- The thumb presses this to fire an air tool. It moves 4 mm and must then stop against its housing.
- Datum: the housing's top face, a 19 mm hexagon, z outward. Below it is a 10 mm guide bore, 11 mm deep.
- A return spring, 7.5 mm outside, stands on the bore's floor and is 11.5 mm long at rest.
- A valve stem comes up through the spring. Its shoulder is at z = 0.5 at rest, and an M3 stud 5.5 mm long stands above that.
- A breathing hole in the bore's wall, up to 1.8 mm from the floor, must stay open.
- Thumb force up to 60 N, often in gloves, in a damp workshop.
- Needed: 4,000 a year.

A 9.92 mm shank slides in the 10 mm bore. It is 9 mm long, so 5 mm is guided at rest and all 9 mm when pressed. Its end then stands 2 mm off the floor, clear of the breathing hole.

The head is 16.5 mm across, wide enough for a gloved thumb and still inside the hexagon. It starts 4 mm above the housing, so its underside is the stop, and the thumb's force ends there and not in the stem.

An 8 mm socket, 5.5 mm deep, takes the spring's upper end and the stem's shoulder on one floor. From there the M3 thread runs 6.5 mm deep, a millimetre more than the stud needs. The drill stops 2 mm under the top, so the thumb meets a closed face with a rounded edge.

C360 brass turns quickly. Nickel plating keeps it clean in the damp.

CAD program (CadQuery, mm):

```python
"""Button. z = 0 is the shank's lower end, which at rest lies 5 mm below the housing's top face; z points outward."""

import cadquery as cq

EDGE = 0.4  # lead-in on small ends
BUTTON_D = 16.5
BUTTON_H = 6
BUTTON_R = 1
GUIDE_D = 10
GUIDE_PLAY = 0.08
SHANK_L = 9
SOCKET_D = 8
SOCKET_H = 5.5
BUTTON_TAP = 6.5
BUTTON_DRILL = 7.5
STUD_D = 3
STUD_PITCH = 0.5
SHANK_D = GUIDE_D - GUIDE_PLAY


button = (
    cq.Workplane("XY")
    .circle(SHANK_D / 2)
    .extrude(SHANK_L)
    .faces("<Z")
    .edges()
    .chamfer(EDGE)
    .faces(">Z")
    .workplane()
    .circle(BUTTON_D / 2)
    .extrude(BUTTON_H)
    .faces(">Z")
    .edges()
    .fillet(BUTTON_R)
)
button = button.faces("<Z").workplane().hole(SOCKET_D, SOCKET_H)  # for the spring
button = button.faces("<Z").workplane().hole(STUD_D, SOCKET_H + BUTTON_TAP)
button = button.faces("<Z").workplane().hole(STUD_D - STUD_PITCH, SOCKET_H + BUTTON_DRILL)

result = button
```
